Design the piece that limits twist and extension at the lower end of a prosthetic foot's sliding shaft.

Datum: the shaft's end face and axis. The shaft is a Ø21.95 tube with an M18 thread inside. Two slots, 6.5 wide and 3.7 deep, cross its end at right angles. A screw head of Ø24 closes the end and must seat on the shaft itself, free of any twist.

Round it is a housing bore of Ø27.5 with four lengthwise slots at 90°. Each is 6.4 mm wide, on a Ø25.2 centre line, with its end centres 40° apart. The shaft must turn 9° each way, anywhere in its 15 mm stroke. A plastic washer, Ø27 outside and 22.4 inside, lies above.

Worst loads: 50 N m of twist if the spring ring tears, and 530 N of steady push upward. Sweat is possible. 1,500 a year.

All the twist passes through small flanks, so the plate is half-hard stainless 301, cut by laser. The flanks of its tabs are then milled, because they need a closer fit than the cut gives.

Four inner tabs, 6.44 mm wide, lie in the shaft's slots with 0.06 of play. Each bears on about 6 mm² at a radius of 9.55 mm, so 50 N m gives 50,000 / (4 x 6 x 9.55) = 218 MPa, or 436 if only two bear, against a yield of about 760. Reliefs of Ø1.6 beside the tabs clear the corners of the shaft's prongs. The tabs stop at Ø18.4, clear of the M18 screw.

Four outer lugs span 22° between end centres. In 40° slots that leaves 9° each way. Their tips at Ø31.1 clear the slots' outer wall.

The plate is 3.42 mm thick, 0.28 less than the slots' depth, so the screw head clamps the shaft and not the plate.

The part in CadQuery (millimetres):

```python
"""Stop plate."""

import math
import cadquery as cq

LUGS, LUG_CIRCLE_D, LUG_END_R, LUG_ARC, LUG_TIP_D = 4, 25.2, 3.2, 22, 31.1
STOP_PLATE_T, STOP_PLATE_BORE_D, TAB_TIP_D, TAB_RELIEF_D = 3.42, 22.3, 18.4, 1.6  # the tabs' tips are hollowed round the retaining screw
CROSS_SLOT_W = 6.5
TAB_PLAY = 0.06
STOP_D = 27


def polar(radius, angle):
    return radius * math.cos(math.radians(angle)), radius * math.sin(math.radians(angle))


def lug_places():
    return [k * 360 / LUGS for k in range(LUGS)]


def lug(arc):
    """A lug on the x axis: an arc-shaped slot with round ends."""
    outer, inner = LUG_CIRCLE_D / 2 + LUG_END_R, LUG_CIRCLE_D / 2 - LUG_END_R
    end_r = math.hypot(LUG_CIRCLE_D / 2, LUG_END_R)
    end_angle = arc / 2 + math.degrees(math.atan2(LUG_END_R, LUG_CIRCLE_D / 2))
    return (
        cq.Workplane("XY")
        .moveTo(*polar(outer, -arc / 2))
        .threePointArc((outer, 0), polar(outer, arc / 2))
        .threePointArc(polar(end_r, end_angle), polar(inner, arc / 2))
        .threePointArc((inner, 0), polar(inner, -arc / 2))
        .threePointArc(polar(end_r, -end_angle), polar(outer, -arc / 2))
        .close()
        .extrude(STOP_PLATE_T)
    )


def tab_relief():
    """The centre of the round corner beside a tab's root, which clears the shaft's prong."""
    flank = (CROSS_SLOT_W - TAB_PLAY) / 2
    return math.sqrt((STOP_PLATE_BORE_D / 2) ** 2 - flank**2), flank + TAB_RELIEF_D / 2


def opening():
    """The bore, with the tabs left standing in it and the reliefs beside them."""
    flank = (CROSS_SLOT_W - TAB_PLAY) / 2
    tip_r, bore_r = TAB_TIP_D / 2, STOP_PLATE_BORE_D / 2
    x, y = tab_relief()
    relief_r = math.hypot(x, y) + TAB_RELIEF_D / 2
    tip = math.degrees(math.asin(flank / tip_r))
    root = math.degrees(math.asin(flank / bore_r))
    relief = math.degrees(math.atan2(y, x))
    relief_end = 2 * relief - root
    step = 360 / LUGS

    outline = cq.Workplane("XY").moveTo(*polar(tip_r, -tip))
    for angle in lug_places():
        following = angle + step
        outline = (
            outline.threePointArc(polar(tip_r, angle), polar(tip_r, angle + tip))
            .lineTo(*polar(bore_r, angle + root))
            .threePointArc(polar(relief_r, angle + relief), polar(bore_r, angle + relief_end))
            .threePointArc(polar(bore_r, angle + step / 2), polar(bore_r, following - relief_end))
            .threePointArc(polar(relief_r, following - relief), polar(bore_r, following - root))
            .lineTo(*polar(tip_r, following - tip))
        )
    return outline.close().extrude(STOP_PLATE_T)


plate = cq.Workplane("XY").circle(STOP_D / 2).extrude(STOP_PLATE_T)
for angle in lug_places():
    plate = plate.union(lug(LUG_ARC).rotate((0, 0, 0), (0, 0, 1), angle))
plate = plate.intersect(cq.Workplane("XY").circle(LUG_TIP_D / 2).extrude(STOP_PLATE_T))
plate = plate.cut(opening())

result = plate
```
